Inside a robot joint, one bridge has to carry a drive board, an angle reader and the end bearing of a cable tube, and lead the board's heat into the housing. Origin: the tube's axis, on the bridge's underside. Sizes in mm.

- It rests on two shelves, y = ±53 to ±65, x = -32 to 10, with M5 threads at x = -24 and 2, y = ±59, and a 5 mm pin at x = -11 on each, round at y = -59 and diamond at y = 59. The walls are 132 apart.
- Reader below: Ø76, three M3 on Ø68 at 60°, 180° and 300° from +x, its top at z = 1, centred on the axis.
- Bearing: Ø32 × 4 from z = 1; its outer ring must slide 1 for heat growth.
- Cables come up through the bearing.
- Board 3 above the bridge: M3 screws at (-37, ±32) and (15, ±37). A 44 × 32 heat pad lies at (-11, -28).
- Slow turning, up to 148°/s. 200 a year.

Heat has to travel from the pad to the nearer shelf, about 31 mm. An 8 mm plate, 62 mm wide, in 6061-T6 does that with 0.031 / (167 × 0.008 × 0.062) = 0.37 K/W, so 10 W costs under 4 K. It stays bare, since paint on the shelf faces would hinder the heat.

The outline is a 62 × 130 mm strip, widened by an 82 mm disc round the axis to carry the reader. Inside corners have a 10 mm radius for a stout cutter.

The centre is stepped from below: a pilot for the reader, 1 mm deep, then a Ø32.02 seat, 5 mm deep, in which the 4 mm bearing floats, then a Ø30 way for the cables. The lip left above the bearing is 2 mm.

The M5 heads sink 5 mm into counterbores and stay clear of the board. All M3 threads go through. It is milled in two set-ups.

The part in build123d (millimetres):

```python
"""Medium heat plate."""

import math
from dataclasses import dataclass
from build123d import *

GAP, FIT, LEAD_IN = 1, 0.04, 0.5  # moving seams; play of a pilot; chamfers
OUTPUT_NIP = 0.03
BEARING_FLOAT = 1
BOARD_SCREWS = [(x, side * y) for x, y in ((-37, 32), (15, 37)) for side in (-1, 1)]
SOCKETS = {"axis power": (-47, 7), "branch power": (22.5, 7), "wrist power": (-23.4, -6.7), "axis bus": (-33, 14), "branch bus": (22, 27.5),
           "motor": (-11, -38), "brake": (-22, 42), "encoder": (-4, 43)}
TERMINAL_PITCH = 14
HEAT_X = (-42, 20)
HEAT_T = 8
HEAT_CORNER = 10
HEAT_GAP = 3
SHELF_W = 12
SHELF_SCREW_X = (-24, 2)
SHELF_PIN = 5
READER_T = 2.5
READER_SEAT = 1
ENCODER_T = 4
ENCODER_GAP = 0.5


@dataclass(frozen=True)
class Gear:
    """A strain wave cup set of a standard frame size; the circular spline takes 12 screws and the boss 8"""
    size: int
    d: float  # circular spline
    width: float
    pcd: float
    thread: int
    screw: int
    pitch_d: float
    cup: float  # from the boss's face to the circular spline
    boss: float
    bore: float
    boss_pcd: float
    boss_screw: tuple  # thread, length
    boss_pins: tuple  # two diamond pins: diameter, circle

    wall = property(lambda g: 0.012 * g.pitch_d)
    boss_t = property(lambda g: round(7 * g.wall, 1))


@dataclass(frozen=True)
class Joint:
    """One size of joint. z runs from the housing's output end to its cap, and the branch points along +x."""
    name: str
    r: float  # housing
    wall: float
    length: float  # with the cap
    branch_z: float
    branch_l: float
    seam_z: float  # the cap's seam on the axis
    seam_slope: float
    cap_edge: float
    cap_screws: tuple
    boss_r: float
    marks: tuple  # zero marks: angle and height on the housing, angle on the socket
    plug: tuple  # place and outward direction
    # From here to the torque: the inside
    gear: Gear
    roller: tuple  # crossed roller bearing: bore, diameter, width, rollers' circle
    flange: tuple  # of the gear case: diameter, thickness, bolt circle, screws, thread, screw length
    body: tuple  # of the gear case: diameter, the housing's throat
    case_pin: int  # the two pins between gear case and housing
    cord: float  # of the gear room's O-rings
    lip: tuple  # of the bearing ring: thickness, step for the screw heads
    output: tuple  # bolt circle, screws, thread, screw length, dowel
    collar: tuple  # of the output flange: diameter, thickness
    seal: tuple  # shaft, housing, width
    socket: tuple  # diameter, depth, rim of the hub, radial screws, thread, screw length, dowel
    web: float  # of the hub
    motor: tuple  # diameter, stack, air gap diameter, rotor bore, end winding, slots, poles
    can: tuple  # diameter, shield thread
    front: tuple  # rotor bearings: bore, diameter, width
    bearing: tuple
    spring: tuple  # wave spring behind the rear one: diameter, bore, thickness, fitted and free height, newtons
    shaft_bore: float
    brake: tuple  # diameter, length, thread
    tube: tuple  # diameter, bore
    tube_seal: tuple  # diameter, width
    tube_bearing: tuple  # bore, diameter, width
    reader: float  # diameter of the encoder's
    span: float  # of the heat plate
    wires: tuple  # diameters of a power core, the bus cable and a motor core
    leads: tuple  # angles at which the motor's cores leave the end shield
    lane: float  # radius at which the harness passes the motor
    torque: tuple  # continuous, peak
    lug: tuple = None  # cable lug: height of its flat over the axis, corner radius
    bulge: float = 0
    blend: float = 0  # between barrel and branch
    crease: float = 0  # the cap's top falls away from this x
    branch_flange: tuple = None  # pilot, bolt circle, thread, dowel
    branch_step: float = 1  # the branch's radius is so much under the barrel's
    round_pins: int = 1  # of each pair in gear case and socket; the rest are diamond pins

    kind = property(lambda j: "Small" if j.bulge else "Large")  # the elbow takes the large encoder, tube bearing and wave spring
    branch_r = property(lambda j: j.r - j.branch_step)
    ring_z = property(lambda j: j.seal[2] + 1 + j.flange[4] - j.lip[1])
    roller_z = property(lambda j: j.ring_z + j.lip[0])
    roller_end = property(lambda j: j.roller_z + j.roller[2])
    out_z = property(lambda j: j.roller_z - RIM)  # the hub's face
    flange_z = property(lambda j: j.out_z + OUTPUT_NIP)  # the output flange's
    case_z = property(lambda j: j.roller_end - RIM)
    seat_z = property(lambda j: j.case_z + j.flange[1])
    seat_end = property(lambda j: j.seat_z + 3.5 * j.flange[4])
    boss_z = property(lambda j: j.roller_end + j.collar[1] + 1)  # the flexspline's boss
    spline_z = property(lambda j: j.boss_z + j.gear.cup)
    back_z = property(lambda j: j.spline_z + j.gear.width)
    front_z = property(lambda j: j.back_z + 2.5)
    floor_z = property(lambda j: j.front_z + j.front[2])
    stack_z = property(lambda j: j.floor_z + 1 + j.motor[4])
    stack_end = property(lambda j: j.stack_z + j.motor[1])
    can_end = property(lambda j: j.stack_end + j.motor[4] + 6)
    bearing_z = property(lambda j: j.can_end - 2)
    spring_z = property(lambda j: j.bearing_z + j.bearing[2])
    shim_z = property(lambda j: j.spring_z + j.spring[3])
    shield_end = property(lambda j: j.spring_z + 5)
    brake_end = property(lambda j: j.shield_end + j.brake[1])
    disc_end = property(lambda j: j.brake_end + 1.5)  # of the brake disc's hub
    shaft_end = property(lambda j: j.disc_end + ENCODER_T)
    shoulder_z = property(lambda j: j.shaft_end + GAP)  # on the cable tube
    reader_z = property(lambda j: j.shoulder_z + ENCODER_T + ENCODER_GAP)
    heat_z = property(lambda j: j.reader_z + READER_T - READER_SEAT)
    board_z = property(lambda j: j.heat_z + HEAT_T + HEAT_GAP)
    gland = property(lambda j: round(0.76 * j.cord, 1))  # depth of an O-ring's seat
    room_r = property(lambda j: round(j.gear.pitch_d / 2 + 1.2))  # round the flexspline
    spline_ring = property(lambda j: 2 * j.room_r + 1)  # bores of the O-rings
    throat_ring = property(lambda j: math.ceil(j.body[0]))
    tail_d = property(lambda j: j.bearing[0] - 1)  # the rotor shaft behind its bearing
    nose_d = property(lambda j: j.front[0] - 2)  # the rotor shaft in the wave generator
    tube_z = property(lambda j: j.out_z - j.web + 2)


LARGE = Joint(
    "Large", r=100, wall=7, length=315, branch_z=130, branch_l=131, seam_z=250, seam_slope=14, cap_edge=3, lug=(122, 22), crease=15,
    cap_screws=((0, 92.5), (-92.5, 0), (0, -92.5), (107, -89.5), (104, 18)), boss_r=9.5, branch_flange=(160, 178, 8, 6),
    marks=(90, 20, -75), plug=((70, -99, 125), (0, -1, 0)),
    gear=Gear(45, d=155, width=19, pcd=140, thread=8, screw=60, pitch_d=114.3, cup=31.3, boss=72, bore=32, boss_pcd=54, boss_screw=(12, 35), boss_pins=(8, 61)),
    roller=(100, 150, 20, 123.8), flange=(188, 12, 176, 16, 6, 40), body=(160, 160.6), case_pin=6, cord=1.5, lip=(5, 6), output=(84, 12, 8, 45, 6),
    collar=(118, 10), seal=(160, 190, 15), socket=(146, 17, 14, 12, 10, 25, 8), web=20, motor=(115, 50, 87, 72, 6.5, 24, 28), can=(131, 4), front=(40, 52, 7),
    bearing=(35, 47, 7), shaft_bore=29, brake=(96, 26, 4), tube=(26, 22), tube_seal=(34, 4), tube_bearing=(25, 32, 4), reader=76, span=162,
    spring=(46.6, 39.2, 0.6, 2.2, 3.9, 90), wires=(6.5, 5, 4.2), leads=(310, 320, 330), lane=78, torque=(819, 1147))
MEDIUM = Joint(  # its barrel is 3 mm fuller than the branch asks, to leave a cast wall round seal and gear case
    "Medium", r=83, wall=6, length=245, branch_z=102, branch_l=92, branch_step=4, seam_z=193, seam_slope=10, cap_edge=3, lug=(88, 12), crease=4,
    cap_screws=((-6, 75), (-75.5, 0), (-6, -75), (77.5, -74.5), (70, 29)), boss_r=8, branch_flange=(124, 147, 6, 5),
    marks=(-90, 14, 0), plug=((62, -83, 108), (0, -1, 0)),
    gear=Gear(40, d=135, width=17, pcd=120, thread=6, screw=55, pitch_d=101.6, cup=28.6, boss=64, bore=32, boss_pcd=50, boss_screw=(10, 30), boss_pins=(6, 56)),
    roller=(80, 120, 16, 99), flange=(154, 8, 146, 16, 4, 30), body=(137.4, 138), case_pin=4, cord=1, lip=(4, 4), output=(69, 12, 6, 35, 5),
    collar=(93, 8), seal=(125, 155, 12), socket=(140, 20, 14, 12, 6, 16, 6), web=16, motor=(115, 25, 87, 72, 6.5, 24, 28), can=(129, 3), front=(40, 52, 7),
    bearing=(35, 47, 7), shaft_bore=29, brake=(96, 22, 4), tube=(26, 22), tube_seal=(34, 4), tube_bearing=(25, 32, 4), reader=76, span=130,
    spring=LARGE.spring, wires=(6.5, 5, 4.2), leads=(310, 320, 330), lane=68.3, torque=(447, 647))
RIM = 3
PITCH = {3: 0.5, 4: 0.7, 5: 0.8, 6: 1, 8: 1.25, 10: 1.5, 12: 1.75, 16: 2}
CLEARANCE = {3: 3.4, 4: 4.5, 5: 5.5, 6: 6.6, 8: 9, 10: 11, 12: 13.5}
UP, DOWN = (0, 0, 1), (0, 0, -1)


@dataclass(frozen=True)
class Bore:
    """A drilled, tapped or reamed hole from its mouth along a direction; seat is a counterbore's diameter and depth."""
    at: Vector
    along: Vector
    kind: str
    d: float
    depth: float
    through: bool = False
    seat: tuple = (0, 0)
    sink: float = 0
    point: float = 140

    @property
    def drill_d(self):
        return round({"tap": self.d - PITCH.get(self.d, 0), "ream": self.d - 0.2}.get(self.kind, self.d) + 1e-6, 1)

    @property
    def drill_depth(self):
        return self.depth + (0 if self.through else {"tap": 2 * PITCH.get(self.d, 0), "ream": 1}.get(self.kind, 0))

    def solid(self):
        r, core = self.d / 2, self.drill_d / 2
        mouth = self.seat[0] / 2 or r
        side = [(self.sink / 2, -1), (self.sink / 2, 0), (mouth, self.sink / 2 - mouth)] if self.sink else [(mouth, 0)]
        if self.seat[0]:
            side += [(mouth, self.seat[1]), (r, self.seat[1])]
        side += [(r, self.depth)]
        if self.through:
            side += [(0, self.depth)]
        else:
            side += [(core, self.depth), (core, self.drill_depth)] * (self.kind != "drill") + [(0, self.drill_depth + core / math.tan(math.radians(self.point / 2)))]
        half = Face(Wire.make_polygon([(x, 0, z) for x, z in [(0, side[0][1]), *side]]))
        return Plane(self.at, z_dir=self.along) * Solid.revolve(half, 360, Axis.Z)


def plain(points, along, d, depth, **more):
    return [Bore(Vector(p), Vector(along), "drill", d, depth, True, **more) for p in points]


def tapped(points, along, m, depth, through=False, **more):
    return [Bore(Vector(p), Vector(along), "tap", m, depth, through, **more) for p in points]


def reamed(points, along, d, depth, through=False):
    return [Bore(Vector(p), Vector(along), "ream", d, depth, through) for p in points]


def polar(r, angle, z=0):
    return Vector(r * math.cos(math.radians(angle)), r * math.sin(math.radians(angle)), z)


def bolt_circle(d, count, z, start=None):
    """Evenly spaced points; the first stands half a step from +x unless start is given."""
    return [polar(d / 2, (180 / count if start is None else start) + 360 * k / count, z) for k in range(count)]


def drill(holes):
    """Cuts the holes in the part that is being built."""
    add([h.solid() for h in holes], mode=Mode.SUBTRACT)


def polygon(points, plane=Plane.XY):
    return plane * Face(Wire.make_polygon(points))


def half_section(points):
    return polygon([p[:2] for p in points], Plane.XZ)


def stepped_bore(steps):
    """Steps (radius, depth) into +z, with a lead-in at the mouth."""
    points = [(0, 0), (steps[0][0] + LEAD_IN, 0), (steps[0][0], LEAD_IN)]
    for (r, depth), (next_r, _) in zip(steps, [*steps[1:], (0, 0)]):
        points += [(r, depth), (next_r, depth)]
    return half_section(points)


def shelf_points(j, xs, z):
    return [Vector(x, side * (j.span - SHELF_W) / 2, z) for side in (-1, 1) for x in xs]


def shelf_pins(j, z):
    return shelf_points(j, [sum(SHELF_SCREW_X) / 2], z)


def board_points(z):
    return [Vector(x, y, z) for x, y in BOARD_SCREWS]


def heat_plate_outline(j):
    with BuildSketch() as outline:
        add(panel(HEAT_X, about(j.span), HEAT_CORNER))
        Circle(j.reader / 2 + 3)
        fillet(outline.vertices().filter_by_position(Axis.Y, *about(j.reader)).filter_by_position(Axis.X, HEAT_X[1] - 1, HEAT_X[1] + 1), HEAT_CORNER)
    return outline.sketch


def heat_plate_seats(j):
    """Radius and depth of the reader's pilot in the underside and, from its floor, of the seat in which the bearing floats and the way for the harness."""
    _, d, width = j.tube_bearing
    return [(j.reader / 2 + FIT, READER_SEAT), (d / 2 + 0.012, width + BEARING_FLOAT), (round(d) / 2 - 1, HEAT_T - READER_SEAT)]


def reader_points(j, z):
    return bolt_circle(j.reader - 8, 3, z)


def heat_screw_holes(j):
    return plain(shelf_points(j, SHELF_SCREW_X, HEAT_T), DOWN, CLEARANCE[5], HEAT_T, seat=(9, 5))


def heat_plate_holes(j):
    return (heat_screw_holes(j) + reamed(shelf_pins(j, 0), UP, SHELF_PIN, HEAT_T, True) + tapped(board_points(HEAT_T), DOWN, 3, HEAT_T, True)
            + tapped(reader_points(j, READER_SEAT), UP, 3, HEAT_T - READER_SEAT, True))


def panel(x, y, corner, holes=(), windows=()):
    """A flat blank between the given x and y, with round holes (x, y, d) and windows (x, y, width, height, corner)."""
    with BuildSketch() as blank:
        with Locations((sum(x) / 2, sum(y) / 2)):
            RectangleRounded(x[1] - x[0], y[1] - y[0], corner)
        pierce(holes, windows)
    return blank.sketch


def pierce(holes=(), windows=()):
    """Cuts holes and windows in the blank that is being drawn."""
    for x, y, d in holes:
        add(Pos(x, y) * Face(Wire.make_circle(d / 2)), mode=Mode.SUBTRACT)
    for x, y, w, h, r in windows:
        window = Face.make_rect(w, h)
        add(Pos(x, y) * window.fillet_2d(r, window.vertices()), mode=Mode.SUBTRACT)


def about(size):
    return -size / 2, size / 2


def core(j, k, side):
    """Core k of the harness (plus, minus, bus): its pin on the board, and its place across the bundle."""
    x, y = SOCKETS[f"{side} bus" if k == 2 else f"{side} power"]
    across = (-(j.wires[0] + j.wires[1]) / 2, (j.wires[0] - j.wires[1]) / 2, j.wires[0])[k]
    return (x, y + (k - 0.5) * TERMINAL_PITCH * (k < 2)), across


j = MEDIUM

pilot, *seats = heat_plate_seats(j)
with BuildPart() as part:
    extrude(heat_plate_outline(j), amount=HEAT_T)
    revolve(stepped_bore([pilot]), Axis.Z, mode=Mode.SUBTRACT)
    revolve(Pos(0, 0, READER_SEAT) * stepped_bore(seats), Axis.Z, mode=Mode.SUBTRACT)
    drill(heat_plate_holes(j))

result = part.part
```
